- Body of a ball-screw axis with 400 mm travel; it holds guides and bearings in line.
- Datum: front end, centreline, underside. It lies on a ground steel bed 57 mm wide, with M6 threads on the centreline at 37, 127, 217, 322, 432 and 550 mm, and 5 mm dowels at 82 and 467.
- Two rails, 15 wide and 545 long, lie 17 mm either side of centre; M3 screws, 40 mm pitch. Blocks stand 16 mm above the rail seat; the slider's underside runs at 23 mm.
- End plate and bearing housing close the ends, 572 mm apart. Their tongues, 67.95 wide, rest at height 9 and must centre the screw.
- Left side: three slot sensors, centred at 79, 411 and 493 mm, each on two M3 screws 18 mm apart, height 8. Right side: a cable tray, M4 screws at 252, 402 and 537 mm, height 4.5.
- Load: 24 N m of roll, always the same way; it presses one rail down with 700 N and lifts the other as hard.
- 100 a year.

Rails, tongues and screw must share one alignment, so everything that locates them belongs in one piece. I choose an open channel 86 wide and 22 high, with a 7 mm floor and 9 mm walls. The floor follows from the heights: 23 less 16. The walls end 1 mm under the slider.

Cut from solid bar, about half the metal would become chips: the section is 910 mm² of 1,892. A constant section suits extrusion, and a year's need is only 57 m. An extruded face is not straight enough for rails, so the underside, rail seats, channel and ends are milled. Each rail lies against a 2 mm shoulder. The tops of these shoulders carry the tongues, and the walls centre them with 0.025 mm of play a side.

The 9 mm walls take four M4 threads at each end, and the sensor and tray screws. Bed screws sit between the rails, where 19 mm is free. The finished base is anodised.

The model, in CadQuery:

```python
"""Y base: x runs from front to back, with the front end at x = -426; y runs left from the centreline, z up from the underside."""

import math
import cadquery as cq

LEFT = (-1, 0, 0)
RIGHT = (1, 0, 0)
FRONT = (0, -1, 0)
BACK = (0, 1, 0)
BOTH = (-1, 1)
T1_5 = 1.52
PITCH = {3: 0.5, 4: 0.7}  # ISO 261 coarse
TAP_DRILL = {3: 2.5, 4: 3.3}
CLEAR = {6: 6.6}  # ISO 273 medium
DRILL_POINT = 0.3
Y_POSE = 554  # where the Y axis's slider stands
AXIS_FLOOR, AXIS_WALL, HOUSING_FLANGE = 7, 9, 12
SENSOR_HOLES = 18
SENSOR_DROP = 14
FLAG_W = 12
LEDGE = 2
TRIP = 1
width, wall, start, end, end_plate = 86, 22, -426, 146, 8
travel, home = (-340, 60), -15
rail_d, rail_pitch, rail_l, rails = 3, 40, 545, (-17, 17)
ledge = 24.5  # the ledges' inner edges
end_holes = (6, 16)
middle = (start + end) / 2
sensors = (travel[0] - TRIP - FLAG_W / 2, home, travel[1] + TRIP + FLAG_W / 2)


def rail_holes(pitch, length):
    count = int((length - 10) // pitch) + 1
    return [(k - (count - 1) / 2) * pitch for k in range(count)]


def floor_holes(body, d, points):
    return body.cut(cq.Workplane("XY").pushPoints(points).circle(d / 2).extrude(AXIS_FLOOR))


def tapped(body, d, length, grip, way, points):
    """The threads that the screws go into: blind and drilled three pitches deeper."""
    depth = math.ceil(length - grip + 1.5 * PITCH[d])
    drill = TAP_DRILL[d]
    bottom = depth + 3 * PITCH[d]
    tool = (
        cq.Workplane("XZ")
        .polyline([
            (0, 0), (d / 2, 0), (d / 2, -depth), (drill / 2, -depth),
            (drill / 2, -bottom), (0, -bottom - DRILL_POINT * drill),
        ])
        .close()
        .revolve(360, (0, 0, 0), (0, 1, 0))
        .val()
    )
    for p in points:
        body = body.cut(cq.Workplane(obj=tool.moved(cq.Plane(p, normal=way).location)))
    return body


w, inner = width / 2, width / 2 - AXIS_WALL
outline = [
    (-w, 0), (w, 0), (w, wall), (inner, wall),
    (inner, AXIS_FLOOR + LEDGE), (ledge, AXIS_FLOOR + LEDGE), (ledge, AXIS_FLOOR),
    (-ledge, AXIS_FLOOR), (-ledge, AXIS_FLOOR + LEDGE), (-inner, AXIS_FLOOR + LEDGE),
    (-inner, wall), (-w, wall),
]
part = (
    cq.Workplane("YZ", origin=(start, 0, 0))
    .polyline(outline)
    .close()
    .extrude(end - start)
    .edges("|X and >Z")
    .edges("<Y or >Y")
    .fillet(0.5)
)

# screws, rails and dowels in the floor
part = floor_holes(part, CLEAR[6], [(y - Y_POSE, 0) for y in (165, 255, 345, 450, 560, 678)])
part = floor_holes(part, rail_d, [(middle + x, y) for y in rails for x in rail_holes(rail_pitch, rail_l)])
part = floor_holes(part, 5, [(y - Y_POSE, 0) for y in (210, 595)])

# end plate and motor housing
ends = [(s * (width - AXIS_WALL) / 2, z) for s in BOTH for z in end_holes]
part = tapped(part, 4, 16, end_plate, LEFT, [(start, *p) for p in ends])
part = tapped(part, 4, 20, HOUSING_FLANGE, RIGHT, [(end, *p) for p in ends])

# sensors on the left, cable tray on the right
part = tapped(part, 3, 6, 2, BACK, [(x + s * SENSOR_HOLES / 2, w, wall - SENSOR_DROP) for x in sensors for s in BOTH])
part = tapped(part, 4, 6, T1_5, FRONT, [(y - Y_POSE, -w, 4.5) for y in (380, 530, 665)])

result = part
```
